- Backbone of one finger drive in a prosthetic hand: it carries knuckle, screw, nut guide and motor. Datum: knuckle axis; "ahead" is toward the palm.
- Finger: swings 90° on a 3 mm pin, with 8.5 mm between its cheeks.
- Coupling link, 1.5 mm thick: 2 mm pin 2.5 behind, 5.5 above.
- M4 screw on the centreline. Its 12 mm thrust bearing pushes upward at 38 below. A set screw 45.5 below couples it to the motor's shaft, and is reached from the side.
- Nut: 8 mm wide, 9.5 long, from 3.25 behind the screw to 8.15 ahead, its four crosswise edges chamfered 0.65. Its top starts 13.8 below and travels 11.8 down. A 1.5 mm link leaves it forward and upward.
- Return spring, 4.8 mm across: 2 mm pin 7.2 behind, 23 below.
- Motor plate at 50.5 below, removable.
- Chassis seat: 12.1 mm wide, 9 behind, two M2.5 screws at 27.5 and 33.5 below.
- Pull of the drive link 110 N, 880 N in overload, when the coupling link adds about 500 N.
- 600 a year.

The screw's thrust and the coupling link's pull are balanced by the push on the knuckle pin, so I close that loop inside one piece of 7075 milled from bar. The chassis then sees only the finger's outside load.

The body is 12 mm wide to drop into its seat. The nut runs in a window through the sides, 21.9 mm long: nut, stroke and 0.3 mm at each end. The window's ends are therefore the hard stops, and its spine and front rails keep the nut from turning. Corners of 1.05 mm suit a small cutter.

The bearing bore and the bush for the screw's tip are bored from the motor end in one set-up, so they line up. Side openings beside the bearing let a key reach the coupling's set screw.

Above, an 8 mm fork enters the finger with 0.25 mm on each side and holds two bushes for the pin. Slots of 2.2 mm pass the links, and a 5.4 mm channel in the back takes the spring.

The part in CadQuery (millimetres):

```python
"""Knuckle frame."""

import math
import cadquery as cq

DOWEL = 2
BEARING_PLAY = 0.02
LEAD_IN = 0.3
ANCHOR = (-2.5, 5.5)
LINK_SLOT = 2.2
SPRING_PIN = (-7.2, -23)
SPRING_WAY = 5.4
SPRING_WAY_END = 1.7
SPRING_FLOORS = [(-4.1, -22.5), (-3.6, -10.3)]  # y and start of the spring's way, in the frame's spine and in its fork
FRAME_W, FRAME_Y, FRAME_FRONT, FORK_W, FORK_R, FORK_NECK, ANCHOR_R = 12, 9, 10, 8, 3.7, 1.4, 2.3
FRAME_TOP, FRAME_END, SPINE_Y, RAIL_Y = -10, -50.5, -3.3, 8.2
NUT_WINDOW, WINDOW_CORNER, ROD_SLOT = (-35.4, -13.5), 1.05, (2.9, -31.5)
THRUST_BEARING, THRUST_TOP, THRUST_SHOULDER = (6, 12, 4.5), -38, 5.5  # F6-12M
HUB_WINDOW = 10.2
BUSH_D, BUSH_L = 4.5, 3
FRAME_SCREWS = (-27.5, -33.5)
MOTOR_PLATE_PIN_HOLE = 7.1
MOTOR_PLATE_PINS = [(side * 3.7, side * 7) for side in (-1, 1)]
MOTOR_PLATE_SCREWS = [(-x, y) for x, y in MOTOR_PLATE_PINS]
FAR = 60  # past the outside of any piece of the hand


def belt(*circles):
    """An outline in (y, z) wrapped anticlockwise round circles (u, v, radius); a negative radius is a hollow, 0 a corner."""
    normals = []
    for a, b in zip(circles, circles[1:] + circles[:1]):
        way = math.atan2(b[1] - a[1], b[0] - a[0])
        normals.append(way - math.acos((a[2] - b[2]) / math.dist(a[:2], b[:2])))
    runs = []
    for (u, v, r), start, end in zip(circles, normals[-1:] + normals[:-1], normals):
        turn = (end - start) % math.tau - (math.tau if r < 0 else 0)
        angles = [start + turn * k for k in ((0, 0.5, 1) if r else (0,))]
        runs.append([(u + r * math.cos(angle), v + r * math.sin(angle)) for angle in angles])
    outline = cq.Workplane("YZ").moveTo(*runs[-1][-1])
    for run in runs:
        outline = outline.lineTo(*run[0])
        if len(run) == 3:
            outline = outline.threePointArc(run[1], run[2])
    return outline.close()


def slot(width, bottom, top, start, end):
    """An upright slot between two end centres in z, running along y from start to end."""
    return (
        cq.Workplane("XZ", origin=(0, start, (bottom + top) / 2))
        .slot2D(top - bottom + width, width, 90)
        .extrude(start - end)
    )


fork = belt(
    (-FRAME_Y, FRAME_TOP, 0),
    (FORK_NECK, FRAME_TOP, 0),
    (FORK_NECK + 2.2, -5.2, -2.2),
    (0, 0, FORK_R),
    (*ANCHOR, ANCHOR_R),
    (-9.8, -5.9, -4),
).extrude(FORK_W / 2, both=True)

frame = (
    cq.Workplane("XY")
    .box(FRAME_W, FRAME_Y + FRAME_FRONT, FRAME_TOP - FRAME_END)
    .translate((0, (FRAME_FRONT - FRAME_Y) / 2, (FRAME_TOP + FRAME_END) / 2))
    .union(fork)
)

nut_window = (
    cq.Workplane("XY")
    .box(FAR, RAIL_Y - SPINE_Y, NUT_WINDOW[1] - NUT_WINDOW[0])
    .edges("|X")
    .fillet(WINDOW_CORNER)
    .translate((0, (SPINE_Y + RAIL_Y) / 2, sum(NUT_WINDOW) / 2))
)
frame = frame.cut(nut_window)
frame = frame.cut(slot(LINK_SLOT, ROD_SLOT[1], FRAME_TOP + 2, ROD_SLOT[0], FAR))
frame = frame.cut(slot(LINK_SLOT, -2.4, 12, -FAR, FAR))
for floor, start in SPRING_FLOORS:  # way of the return spring
    frame = frame.cut(slot(SPRING_WAY, start, SPRING_WAY_END, -FAR, floor))

hub_window = cq.Workplane("XY", origin=(0, 0, THRUST_TOP)).rect(FAR, HUB_WINDOW).extrude(-FAR)
frame = frame.cut(hub_window)

# cross holes
frame = frame.cut(
    cq.Workplane("YZ").pushPoints([SPRING_PIN, ANCHOR]).circle(DOWEL / 2).extrude(FAR, both=True)
)
frame = frame.cut(cq.Workplane("YZ").circle(BUSH_D / 2).extrude(FAR, both=True))

# thrust bearing's seat, shoulder and bush
seat = THRUST_BEARING[1] + BEARING_PLAY
bush_lead = 0.3 * (THRUST_SHOULDER - BUSH_D)  # a drill's point leads the bush in
bore = (
    cq.Workplane("XZ")
    .polyline([
        (0, FRAME_END),
        (seat / 2 + LEAD_IN, FRAME_END),
        (seat / 2, FRAME_END + LEAD_IN),
        (seat / 2, THRUST_TOP),
        (THRUST_SHOULDER / 2, THRUST_TOP),
        (THRUST_SHOULDER / 2, NUT_WINDOW[1]),
        (BUSH_D / 2, NUT_WINDOW[1] + bush_lead),
        (BUSH_D / 2, NUT_WINDOW[1] + BUSH_L),
        (0, NUT_WINDOW[1] + BUSH_L),
    ])
    .close()
    .revolve(360, (0, 0, 0), (0, 1, 0))
)
frame = frame.cut(bore)

# motor plate's screws and pins
motor_end = cq.Workplane("XY", origin=(0, 0, FRAME_END))
frame = frame.cut(motor_end.pushPoints(MOTOR_PLATE_SCREWS).circle(2 / 2).extrude(4.5))
frame = frame.cut(motor_end.pushPoints(MOTOR_PLATE_PINS).circle(DOWEL / 2).extrude(MOTOR_PLATE_PIN_HOLE))

frame = frame.cut(
    cq.Workplane("XZ", origin=(0, -FRAME_Y, 0))
    .pushPoints([(0, z) for z in FRAME_SCREWS])
    .circle(2.5 / 2)
    .extrude(-FRAME_Y)
)

result = frame
```
